- Lower half of a clamp that stops a robot's umbilical leads from being pulled out of their connectors.
- Leads: 9, 7, 6 and 5 mm in diameter, side by side.
- Seat: the top of a 25.4 mm square rail, whose one central slot takes M5 T-nuts.
- Upper half: a toothed cap with two M5 screws, 18 apart along the slot. They pass through both halves and set the squeeze.
- This half must stay on the rail while the cap is off for laying in leads.
- Pull: 180 N along the leads. Their hanging weight is carried elsewhere.
- Dry outdoor use, 10 a year.

Four different leads under one flat bar would leave the thin ones loose. I make a comb with a round-bottomed groove for each, all centred 11 mm above the rail, so that one cap can bear on every lead. The block is 52 x 36 x 14, and its grooves are open at the top to let leads with plugs be laid in.

The two larger leads lie on one side and the two smaller on the other. Between them stands a 12 mm rib over the slot, which takes the cap's two screws. Neighbouring grooves are 3.5 mm apart.

Those screws come out with the cap. A foot 4 mm thick therefore runs out along the rail to a third M5 hole, 27 mm from the middle, and holds the comb alone. Round grooves, rib and foot come out of the powder in one piece of PA12, without tooling.

The part in CadQuery (millimetres):

```python
"""Umbilical grip. A comb with a seat for each lead of the umbilical; its foot has a screw of its own."""

import cadquery as cq

CLEAR = {3: 3.4, 4: 4.5, 5: 5.5, 6: 6.6, 8: 9, 10: 11}
GRIP_X = -2
GRIP_W = 52
GRIP_H = 14
GRIP_L = 36
GRIP_SEAT = 11
GRIP_SCREW_Y = (-9, 9)
GRIP_FOOT_Y, GRIP_FOOT_W, GRIP_FOOT_T = 27, 11.5, 4
UP = (True, True, False)


def slab(width, length, radius, z0, z1, at=(0, 0)):
    """An upright prism with round corners."""
    return (
        cq.Workplane("XY", origin=(*at, z0))
        .box(width, length, z1 - z0, centered=UP)
        .edges("|Z")
        .fillet(radius)
    )


GRIP_WAYS = ((-22, 7), (-10.5, 9), (9, 6), (18, 5))  # place across the rail and diameter of each lead of the umbilical

part = (
    cq.Workplane("XY", origin=(GRIP_X, 0, 0))
    .box(GRIP_W, GRIP_L, GRIP_H, centered=UP)
    .edges("|Y")
    .fillet(1.5)
)
for x, d in GRIP_WAYS:
    part = part.cut(
        cq.Workplane("XZ")
        .center(x, GRIP_H)
        .slot2D(2 * (GRIP_H - GRIP_SEAT) + d, d, 90)
        .extrude(GRIP_L / 2, both=True)
    )
part = part.union(
    slab(GRIP_FOOT_W, GRIP_FOOT_W + GRIP_FOOT_Y, 3, 0, GRIP_FOOT_T, (0, GRIP_FOOT_Y / 2))
)
part = part.cut(
    cq.Workplane("XY")
    .pushPoints([(0, y) for y in (*GRIP_SCREW_Y, GRIP_FOOT_Y)])
    .circle(CLEAR[5] / 2)
    .extrude(GRIP_H)
)

result = part
```
